The soft nose pads of our spectacles need a small rigid link between the pad and the holder it rocks in.

Take the pivot screw, M1.2, as datum. The holder is a U with a 1.4 mm gap, extending 1.2 mm either side of the pivot along the link. Its closed end, beside the link, is an arch of 0.7 mm radius, centred 1 mm from the pivot. The link should rock at least 8° each way and then stop against the arch.

At the pad end, a plastic plate 1.2 mm thick is moulded round the link. The plate's back is 2.5 mm from the pivot, with a 0.5 mm boss behind it. The link must not pull out or turn in the plastic. It carries about 0.3 N, more when the glasses are handled, and is exposed to sweat. We use 120,000 a year.

A flat blank is enough: 304 stainless, 1.2 mm thick, so it has 0.1 mm each side in the holder. The eye is drilled to 1.3 mm, free on the M1.2 screw.

The arch sets the width. At the link's faces it stands 1.36 mm from the pivot. A centred 2.2 mm link rocks about 11° before its edge touches there, or 9° with the screw's play taken up; a 2.4 mm one would touch at 7° or 5°. The 2.2 mm width leaves 0.45 mm of metal each side of the eye.

The pad end is a T, with a foot 3.4 mm wide and 0.7 mm deep. It starts at the plate's back, so the boss closes behind its shoulders and keeps it from pulling out, and the flat section cannot turn. The foot ends 0.5 mm inside the plate's front. A tail runs 1.7 mm past the pivot. Outline corners are rounded to 0.25 mm.

The part in FreeCAD (millimetres):

```python
"""Pad stem."""

import FreeCAD as App
import Part
from FreeCAD import Vector

M12 = (1.2, 0.25, 2.5, 1.8, 0.7, 0.3)
FREE = 0.1
STEM_THICK, STEM_WIDE, STEM_LONG, STEM_TAIL, STEM_R = 1.2, 2.2, 3.2, 1.7, 0.25
STEM_EYE = M12[0] + FREE
STEM_FOOT = (3.4, 0.7)  # keys the stem into the pad's core

drilled = True

foot = Part.makeBox(
    STEM_FOOT[0], STEM_THICK, STEM_FOOT[1],
    Vector(-STEM_FOOT[0] / 2, -STEM_THICK / 2, STEM_LONG - STEM_FOOT[1]),
)
stem = Part.makeBox(
    STEM_WIDE, STEM_THICK, STEM_LONG + STEM_TAIL,
    Vector(-STEM_WIDE / 2, -STEM_THICK / 2, -STEM_TAIL),
)
stem = stem.fuse(foot).removeSplitter()
stem = stem.makeFillet(
    STEM_R, [e for e in stem.Edges if e.BoundBox.YLength > STEM_THICK / 2]
)
if drilled:
    eye = Part.makeCylinder(
        STEM_EYE / 2, 2 * STEM_THICK, Vector(0, -STEM_THICK, 0), Vector(0, 1, 0)
    )
    stem = stem.cut(eye)

result = stem
Part.show(result)
```
